- Last gear of a steering servo: it turns the output shaft, up to 6.6 N·m for a few seconds at stall and 2 N·m for long spells.
- Datum: the upper face of the shaft's 11 mm flange, on which the wheel sits.
- Shaft above the flange: 20 teeth of module 0.5, ground to 9.6 mm across, roots 8.75 mm, 6.2 mm long.
- Driving pinion: 13 teeth, module 0.6, 20°, profile shift +0.5, hardened. Its axis is 15.3 mm away and its teeth run from 0.2 to 6.6 mm above the datum. The ratio is 38:13.
- Room: 11.9 mm radius. Another wheel passes 6.6 mm above the datum.
- It swings through 270° at up to 400°/s, in grease for life.
- 50,000 a year.

At stall the teeth carry 6.6 / 0.0114 = 579 N. Over 6 mm of engaged face at module 0.6, with a form factor of 0.3, the root sees about 540 MPa. That calls for hardenable steel, and stainless 420 suits it.

The wheel has 38 teeth with a shift of −0.5, which cancels the pinion's and keeps the 15.3 mm centres. It is 23.4 mm across and 6.2 mm wide, so it uses the shaft's whole toothed length and still passes 0.4 mm under the wheel above.

The bore is broached to the shaft's teeth and 0.06 mm tight over their tips. The flanks carry the torque; the press only holds the wheel in place. A countersink at the lower end leads it on.

It is turned from bar, broached, then hobbed on that bore so that teeth and shaft run true. Only the teeth are hardened, by induction.

The part in build123d (millimetres):

```python
"""Output wheel."""

import functools
import math
from collections import namedtuple
from build123d import *

Gear = namedtuple("Gear", "module teeth shift tip")
PRESSURE_ANGLE = 20
OUTPUT_WHEEL = Gear(0.6, 38, -0.5, 23.4)
HUB = Gear(0.5, 20, 0, 10)
BACKLASH = 0.03  # off each gear's teeth
EDGE = 0.15  # chamfer of the small turned pieces
Stub = namedtuple("Stub", "d pilot tight")  # the shaft's teeth, ground down, press into the wheel's toothed bore
OUTPUT_STUB = Stub(9.6, 8.85, 0.06)
OUTPUT_FACE = 6.2


def polar(r, radians):
    return r * math.cos(radians), r * math.sin(radians)


@functools.cache
def tooth_gaps(gear):
    """What the hob takes away: a ring round involute teeth, one of which stands on +x."""
    pitch_r, angle, step = gear.module * gear.teeth / 2, math.radians(PRESSURE_ANGLE), 2 * math.pi / gear.teeth
    base_r, root_r, tip_r = pitch_r * math.cos(angle), pitch_r + gear.module * (gear.shift - 1.25), gear.tip / 2 + 0.02
    at_pitch = (gear.module * (math.pi / 2 + 2 * gear.shift * math.tan(angle)) - BACKLASH) / (2 * pitch_r)

    def half_tooth(r):
        roll = math.acos(min(base_r / r, 1))
        return at_pitch + (math.tan(angle) - angle) - (math.tan(roll) - roll)

    start = max(root_r, base_r)
    radii = [start + (tip_r - start) * (k / 4) ** 1.5 for k in range(5)]
    with BuildLine() as tooth:
        for side in (-1, 1):
            flank = Spline(*[polar(r, side * half_tooth(r)) for r in radii])
            if root_r < base_r:
                Line(polar(root_r, side * half_tooth(start)), flank @ 0)
        Line(polar(tip_r, -half_tooth(tip_r)), flank @ 1)
        ThreePointArc(*[polar(root_r, a) for a in (half_tooth(start), step / 2, step - half_tooth(start))])
    teeth = Wire([edge.rotate(Axis.Z, math.degrees(k * step)) for k in range(gear.teeth) for edge in tooth.edges()])
    return Face(Wire.make_circle(tip_r + 1), [teeth])


def toothed_bore(pinion, stub):
    """The wheel's bore, tight on the shaft's teeth, which are passed in as pinion."""
    gaps = tooth_gaps(pinion)
    with BuildSketch() as bore:
        Circle((stub.d - stub.tight) / 2)
        add(gaps, mode=Mode.SUBTRACT)
        Circle(stub.pilot / 2)
    return bore.sketch


def half_section(bore, steps, edge=EDGE):
    """Half the section of a turned piece whose steps (diameter, top) rise from z = 0; outer corners are chamfered."""
    points, z0 = [(bore / 2, 0)], 0
    for k, (d, z1) in enumerate(steps):
        below, above = steps[k - 1][0] if k else 0, steps[k + 1][0] if k + 1 < len(steps) else 0
        cut = lambda other: 0 if 0.3 < d - other < 2 * edge + 0.5 else min(edge, (z1 - z0) / 3, (d - other) / 2)  # a narrow shoulder stays whole
        points += [(d / 2 - cut(below), z0), (d / 2, z0 + cut(below))] if d > below else [(d / 2, z0)]
        points += [(d / 2, z1 - cut(above)), (d / 2 - cut(above), z1)] if d > above else [(d / 2, z1)]
        z0 = z1
    points.append((bore / 2, z0))
    return [p for p, q in zip(points, [None, *points]) if q is None or math.dist(p, q) > 1e-6]


def turned(bore, steps, edge=EDGE, mouths=(0, 0)):
    """mouths: the diameters to which the bore is countersunk, below and above."""
    (r, _), *outside, (_, top) = half_section(bore, steps, edge)
    below, above = [[(d / 2, z), (r, z + way * (d / 2 - r))] if d else [(r, z)] for d, z, way in zip(mouths, (0, top), (1, -1))]
    with BuildSketch(Plane.XZ) as section:
        Polygon(*below[::-1], *outside, *above, align=None)
    return section.sketch


OUTPUT_WHEEL_STEPS = [(OUTPUT_WHEEL.tip, OUTPUT_FACE)]

with BuildPart() as wheel:
    revolve(turned(OUTPUT_STUB.pilot, OUTPUT_WHEEL_STEPS, mouths=(OUTPUT_STUB.d, 0)), Axis.Z)
    extrude(tooth_gaps(OUTPUT_WHEEL), OUTPUT_FACE, mode=Mode.SUBTRACT)
    extrude(toothed_bore(HUB, OUTPUT_STUB), OUTPUT_FACE, mode=Mode.SUBTRACT)

result = wheel.part
```
